Under the rear right motor of a quadcopter, the arm ends in an open cup, 29.8 mm across, that needs closing, and the closing piece also carries the status light. From the motor's axis, x runs outboard, y aft and z up from the bell's lower rim. The arm's edge lies at z -6.5 at y -22, falls to -8.5 at y 12, then climbs to z 6 at y 20. Inboard, the underside of the arm's aerofoil stops at x -15.3 down to z -9.5, slanting to x -17.5 at z -15, and the closing piece carries it on from there. Two 4 mm bosses with M1.6 pilot holes end at z -9, at (-9.4, -5) and (6.4, 7.6). The light's board is 5.1 x 14.2 x 0.8 mm and its lens 6.2 x 15.6 x 1.8 mm, both upright, centred at x -3.1, z -7.3, with the lens's outer face at y 24.7. Their leads go forward and inboard into the arm, and the motor's three 1.5 mm leads run inboard beside them at z -7.2. The pod never touches the ground, so it sees only wind, handling and dry outdoor weather. 200,000 are needed a year.

No landing load arrives here, so PC-ABS is enough and glass fibre is not needed. The piece is moulded as a shallow bowl with a 1.8 mm wall, its bottom at z -13, running out aft into a tail for the light. The tail would be a thick lump, so two pockets core it out from above, and a trough leads the cables inboard. A straight middle pocket would miss the outboard flank aft of the screw: at y 13 that would stay solid from x 3.3 to 9.5, some 6.2 mm against the bowl's 1.8, and would sink and cool slowly. So the middle pocket widens outboard from y 12 aft, to x 7.7 at y 13 and x 4.5 at y 18, and follows the skin downward, which leaves some 2 mm of wall at the upper edge. At y 18 that edge lies at z 2.4, where the skin has leaned in to x 6.3; as the pocket must draw upward, some 3 mm stays at the widest point below it.

The light's window is stepped: a seat for the lens, behind it 2.6 mm of depth for the board, then a narrower way for the leads. It faces aft while the mould opens upward, so a slide forms it.

At each screw a pocket takes the arm's boss, and 1 mm of plastic lies between the boss and the sunk head. The edge follows the arm's with a 0.1 mm gap, so that the screws close on the bosses and not on the seam.

The model, in FreeCAD:

```python
"""Right pod cover, from the motor's axis and the bell's lower rim.

It is drawn as the left cover, with x outboard, and mirrored at the end: in the result x runs inboard.
"""

import math
import FreeCAD as App
import Part
from FreeCAD import Vector

PITCH = 25
BODY = App.Placement(Vector(), App.Rotation(Vector(1, 0, 0), -PITCH))
DRAFT = math.tan(math.radians(0.6))
M16_HEAD = 2.8
M16_CLEAR = 1.8
BOSS = 4.6
ROTOR = App.Placement(Vector(99.4, 72, 77.4), App.Rotation(Vector(1, 0, 0), 4))
ARM = ((30.7, -3.5, 28.8, 84.1, 14.6), (93, 28.3, 49.4, 96, 10.2))
FOIL = [(-0.01, 0.42), (0.08, 0.98), (0.3, 1.06), (0.6, 0.86), (0.88, 0.56), (1.005, 0.3)]
POD_R = 14.9
POD_WAIST = 5.8
POD_DEPTH = 13
TAIL = [(-7, 4, -10.5, -4), (0, 9, -14.4, 0), (7, 11.8, -17.2, 5.5), (13, 11.6, -18.4, 7.4), (18, 9.8, -18.4, 6.6), (22, 7.8, -17.8, 3.8), (24, 6.2, -17, 2)]  # y, half width, bottom, top
TAIL_YAW = -0.13
TAIL_WAIST = -6.5
POD_SEAM = [(-22, -6.5), (12, -8.5), (20, 6), (20, 12)]
POD_SEAM_X = (-15.3, -17.5)
POD_SCREWS, POD_SCREW_Z = ((-9.4, -5), (6.4, 7.6)), -9
TROUGH = [(-4.4, 2), (-4.2, -8), (0, -9.8), (4.8, -10), (5, 2)]  # y, z
TAIL_LENS = (6.2, 15.6, 1.8, -7.3)  # wide, long, thick, middle


def spot(axis, t, a, b):
    """A point t along the axis; a and b are the other two coordinates in the order x, y, z."""
    return Vector(*{"x": (t, a, b), "y": (a, t, b), "z": (a, b, t)}[axis])


def shrunk(corners, inset):
    """A polygon (a, b, corner radius) moved inward."""
    points = [Vector(c[0], c[1], 0) for c in corners]
    turn = math.copysign(1, sum(p.cross(q).z for p, q in zip(points, points[1:] + points[:1])))
    out = []
    for k, p in enumerate(points):
        d0, d1 = (p - points[k - 1]).normalize(), (points[(k + 1) % len(points)] - p).normalize()
        q = p + Vector(-d0.y - d1.y, d0.x + d1.x, 0) * (turn * inset / (1 + d0.dot(d1)))
        radius = corners[k][2] if len(corners[k]) > 2 else 0
        out.append((q.x, q.y, radius and max(radius - inset * turn * math.copysign(1, d0.cross(d1).z), 0.2)))
    return out


def outline(axis, t, corners, inset=0.0):
    """A polygon with rounded corners, square to the axis."""
    corners = shrunk(corners, inset)
    points, ends, edges = [spot(axis, t, a, b) for a, b, _ in corners], [], []
    for k, (p, (_, _, radius)) in enumerate(zip(points, corners)):
        back, on = (points[k - 1] - p).normalize(), (points[(k + 1) % len(points)] - p).normalize()
        half = math.acos(max(-1, min(1, back.dot(on)))) / 2
        reach = radius / math.tan(half)
        ends.append((p + back * reach, p + (back + on).normalize() * (radius / math.sin(half) - radius) if radius else None, p + on * reach))
    for k, (start, middle, end) in enumerate(ends):
        if middle is not None:
            edges.append(Part.Arc(start, middle, end).toShape())
        if (ends[(k + 1) % len(ends)][0] - end).Length > 1e-6:
            edges.append(Part.LineSegment(end, ends[(k + 1) % len(ends)][0]).toShape())
    return Part.Wire(edges)


def prism(axis, corners, *levels):
    """The polygon drawn along the axis through levels: t, or (t, inset) for draft and chamfers."""
    levels = [level if isinstance(level, tuple) else (level, 0) for level in levels]
    return Part.makeLoft([outline(axis, t, corners, inset) for t, inset in levels], True, True)


def rect(a0, a1, b0, b1, radius=0):
    return [(a0, b0, radius), (a1, b0, radius), (a1, b1, radius), (a0, b1, radius)]


def slot(a, b, wide, long):
    return rect(a - wide / 2, a + wide / 2, b - long / 2, b + long / 2, min(wide, long) / 2 - 0.05)


def both_sides(half):
    """A symmetric polygon from its right half."""
    return [*half, *((-c[0], *c[1:]) for c in reversed(half) if c[0])]


def turned(at, *steps, seam=1):
    """A round body along z through steps (t, diameter); its seam faces away from the pod's axis, or toward it with -1."""
    foot, up = Vector(at[0], at[1], 0), Vector(0, 0, 1)
    out = Vector(at[0], at[1], 0).normalize() * seam
    points = [foot + up * steps[0][0], *(foot + up * t + out * (d / 2) for t, d in steps), foot + up * steps[-1][0]]
    return Part.Face(Part.makePolygon(points + points[:1])).revolve(foot, up, 360)


def post(at, d, root, tip, slope=DRAFT, seam=1):
    """A boss or a cored hole: it has its diameter at the tip and widens toward the root."""
    return turned(at, (root, d + 2 * slope * abs(tip - root)), (tip, d), seam=seam)


def eased(points):
    """The points through which a closed spline runs that these points steer."""
    return [(points[k - 1] + points[k] * 4 + points[(k + 1) % len(points)]) * (1 / 6) for k in range(len(points))]


def loop(points):
    curve = Part.BSplineCurve()
    curve.interpolate(Points=eased(points), PeriodicFlag=True, Parameters=[float(k) for k in range(len(points) + 1)])
    return Part.Wire([curve.toShape()])


def one(shape):
    """The solid that a boolean leaves."""
    return max(shape.Solids, key=lambda s: s.Volume)


def foil(x, u0, u1, w, thick):
    """A section across x of an arm."""
    corners = [(u0 + s * (u1 - u0), w + t * thick / 2) for s, t in FOIL] + [(u0 + s * (u1 - u0), w - t * thick / 2) for s, t in reversed(FOIL)]
    return loop([Vector(x, a, b) for a, b in corners])


def blade():
    """The left arm's aerofoil, in fuselage axes."""
    return Part.makeLoft([foil(*row) for row in ARM], True, True)


def tail():
    sections = []
    for y, half, bottom, top in TAIL:
        mid = min(TAIL_WAIST, (bottom + top) / 2 + 1)
        corners = [(half * 0.26, bottom), (half * 0.62, bottom + (mid - bottom) * 0.2), (half * 1.05, mid - 1), (half * 0.98, mid + (top - mid) * 0.45), (half * 0.78, top - 0.3), (half * 0.3, top)]
        corners = both_sides(corners)
        if 0 < y < 15:  # the inboard flank runs down into the arm
            corners[-2] = (-half * 1.14, bottom + (mid - bottom) * 0.25)
        sections.append(loop([Vector(a + TAIL_YAW * max(y, 0), y, b) for a, b in corners]))
    return Part.makeLoft(sections, True, False, False, 8)


def bowl(inset=0.0):
    r, depth = POD_R - inset, POD_DEPTH - inset
    wall = Part.BezierCurve()
    wall.setPoles([Vector(0, r, -POD_WAIST), Vector(0, r, -depth * 0.8), Vector(0, r * 0.68, -depth), Vector(0, r * 0.35, -depth)])
    rest = Part.makePolygon([Vector(0, r * 0.35, -depth), Vector(0, 0, -depth), Vector(0, 0, inset * 5), Vector(0, r + (0.2 if inset else -0.1), inset * 5), Vector(0, r, -POD_WAIST)])
    return Part.Face(Part.Wire([wall.toShape(), *rest.Edges])).revolve(Vector(), Vector(0, 0, 1), 360)


def arm_skin():
    """Aerofoil, motor cup and tail as one body, in the motor's axes."""
    to_motor = ROTOR.inverse() * BODY
    return one(one(bowl().fuse(tail())).fuse(blade().transformed(to_motor.toMatrix())))


def cover_zone(grow=0.0):
    """The share of the pod that belongs to the pod cover."""
    high, low = POD_SEAM_X
    side = prism("x", [*POD_SEAM, (40, 12), (40, -70), (-22, -70)], (-40, -grow), (40, -grow))
    return one(side.common(prism("y", [(high, 14), (high, -9.5), (low, -15), (low, -60), (30, -60), (30, 14)], (-30, -grow), (50, -grow))))


TAIL_END = TAIL[-1][0]
TAIL_X = TAIL_YAW * TAIL_END


def tail_room():
    """Cores out the tail's middle and, aft of the screw, its outboard flank."""
    plan = [(-6.4, 2, 1.5), (4.2, 2, 1.5), (3.7, 11.9), (9.4, 11.2, 1), (4.7, 18.2, 1.5), (2.6, 19.2, 1.5), (-7.6, 19.2, 1.5)]
    floor = prism("x", [(-5, -8.4), (12, -15.4), (30, -15.4), (30, 20), (-5, 20)], -20, 20)
    flank = prism("y", [(24.2, 20), (4.3, -13.8), (-1.5, -20), (-20, -20), (-20, 20)], (0, -4.1), (20, 2.2))  # follows the outboard skin downward
    return one(one(prism("z", plan, 14, (-17, 0.6)).common(floor)).common(flank))


def flank_room():
    """Cores out the tail's inboard flank."""
    return prism("z", [(-9, 6.4, 1), (-4, 6.4, 1), (-4, 17.2, 1), (-8.6, 17.2, 1), (-12.2, 13, 2), (-12.2, 9, 2)], 14, (-13, 0.4))


def tail_window():
    wide, long, thick, z = TAIL_LENS
    seat = TAIL_END + 0.7 - thick
    lens = prism("y", slot(TAIL_X, z, wide + 0.1, long + 0.1), seat, (TAIL_END + 3, -0.05))
    board = prism("y", slot(TAIL_X, z, wide - 0.9, long - 1), seat - 2.6, (seat + 0.5, -0.04))
    way = prism("y", slot(TAIL_X, z, wide - 2.6, long - 5), 18.4, (seat, -0.04))
    return [lens, board, way]


def lead_trough():
    """The way from the pod into the arm's channel."""
    return prism("x", TROUGH, -18, -5)


def pod_cover():
    part = arm_skin().common(cover_zone(-0.05))
    part = part.cut([bowl(1.8), tail_room(), flank_room(), lead_trough(), *tail_window()])
    for at in POD_SCREWS:
        part = part.fuse(one(post(at, BOSS + 0.2, -POD_DEPTH, POD_SCREW_Z).common(bowl(0.3))))
        part = part.cut(post(at, BOSS - 0.3, 0, POD_SCREW_Z, seam=-1))
        part = part.cut(turned(at, (0, M16_CLEAR), (POD_SCREW_Z - 1, M16_CLEAR), (POD_SCREW_Z - 1, M16_HEAD + 0.3), (-24, M16_HEAD + 0.6), seam=-1))
    return one(part.removeSplitter())


result = pod_cover().mirror(Vector(), Vector(1, 0, 0))
Part.show(result)
```
